Two posts a year are needed to hold the rear of a luggage rack on a single small off-road vehicle. Each stands on a 5 mm steel plate, is held from below by an M6 × 16 screw through a 6.6 mm hole, and meets a horizontal 14 mm steel tube whose axis is 135 mm above the plate; on the way up it passes through a 14 mm hole in a body panel. The rack carries 100 N on four posts, and a jolt or a pull may put 50 N sideways on one head; it lives outdoors and is coated together with the rack.

A sideways pull on the head sets the size. 50 N at the tube's axis, 135 mm up, bends the foot with 6.8 N m. A 12 mm round bar, with its 6 mm screw hole deducted, sees about 42 MPa, and it leaves 1 mm all round in the panel's hole.

I use S235 bar because the head is welded to the steel rack tube. The head is notched to a 14 mm diameter across the post, so the tube lies in a saddle and the weld has no gap to bridge.

The foot is faced square and tapped M6 in an 18 mm deep hole. The screw reaches 11 mm into it after the 5 mm plate, so it can't bottom. A 0.5 mm chamfer breaks the edge of the foot. Facing and tapping are done on the lathe.

CAD program (CadQuery, mm):

```python
"""Rear rack post."""

import cadquery as cq

SQUARE = 20
RAIL_TOP = 570
RAIL_BOTTOM = RAIL_TOP - SQUARE
RACK_Z = 685
RACK_D = 14
POST_D = 12
POST_HOLE = 18

length = RACK_Z - RAIL_BOTTOM

post = (
    cq.Workplane("XY")
    .circle(POST_D / 2)
    .extrude(length - 4)
    .faces("<Z")
    .edges()
    .chamfer(0.5)
    .cut(cq.Workplane("XY").circle(6 / 2).extrude(POST_HOLE))
    .cut(cq.Workplane("YZ").center(0, length).circle(RACK_D / 2).extrude(POST_D, both=True))
)

result = post
```
